A weeding robot's tool bridge runs along two parallel frame members. Design one that serves on either side. Distances are in mm back from the robot's nose.
- It rests on two cross beams at 250 and 550, and a 50.8 mm square cross member is welded to its inner side at 1488.
- Three side arms are welded to its outer side at 695, 995 and 1295. A lug plate closes its front end at 34.7.
- On top lies a guide bed, held by seven M6 screws from 422 to 1352 at a pitch of 155. A battery deck has M4 screws at 140 and 350.
- Underneath, a rubber buffer 38 across, with an M6 stud, stands at 1520.
- Screws go in from outside only.
- Up to 250 N of the bridge's weight can stand on one member. Sag under it: 0.2 mm at most.
- Outdoor use; 40 a year.

Stiffness decides here. I take square S235 tube, 50.8 × 50.8 × 3.2 mm, with a second moment of area of about 216,000 mm⁴. Between the beam at 550 and the cross member at 1488 the span is 938 mm. A load of 250 N in the middle gives 250 × 938³ / (48 × 210,000 × 216,000) = 0.1 mm. The stress is only about 7 MPa.

The 3.2 mm wall also solves the fastening. It holds three turns of an M6 thread and more than four of M4, so bed, deck and buffer screw straight into the tube without nuts.

The tube is sawn to 1,510 mm. It starts at the lug plate and ends at 1545, which is 6 mm past the buffer's edge. All holes lie on the centreline of the top or bottom face, so the same piece fits left and right. After welding it is powder coated with the rest of the frame.

CAD program (FreeCAD, mm):

```python
"""Frame rail."""

import FreeCAD as App
import Part
from FreeCAD import Vector

SHEET = 1.52
LUG_T = 4.76
SHELL_T = 3
SKIN = SHELL_T + SHEET
REAR_X = 1670
BEAM_X = 150
RAIL_Y, RAIL, RAIL_WALL, RAIL_END = 455, 50.8, 3.2, 1545
CAGE = 25.4
CAGE_IN = SKIN + CAGE
BRIDGE_X = 912
X_GUIDE = (BRIDGE_X - 25, 910)
BED_SCREW_XS = range(-465, 466, 155)
DECK_SCREWS = [(x, s * RAIL_Y) for x in (140, 350) for s in (-1, 1)]


def holes(xs, d, direction):
    """Drills from the middle of the rail out through one wall."""
    return [Part.makeCylinder(d / 2, RAIL, Vector(x, 0, 0), direction) for x in xs]


def rounded_bar(x, length, a, b, radius):
    """Bar along +x, centred on the x axis, with its long edges rounded."""
    bar = Part.makeBox(length, a, b, Vector(x, -a / 2, -b / 2))
    long_edges = [e for e in bar.Edges if e.BoundBox.XLength > length / 2]
    return bar.makeFillet(radius, long_edges)


def tube(x, length, a, b, wall):
    """Welded steel tube has corners of twice its wall."""
    outer = rounded_bar(x, length, a, b, 2 * wall)
    inner = rounded_bar(x - 1, length + 2, a - 2 * wall, b - 2 * wall, wall)
    return outer.cut(inner)


start = CAGE_IN + LUG_T
part = tube(start, RAIL_END - start, RAIL, RAIL, RAIL_WALL)

up, down = Vector(0, 0, 1), Vector(0, 0, -1)
drills = holes([X_GUIDE[0] + x for x in BED_SCREW_XS], 6, up)
drills += holes([x for x, y in DECK_SCREWS if y > 0], 4, up)
drills += holes([REAR_X - BEAM_X], 6, down)

result = part.cut(drills)
Part.show(result)
```
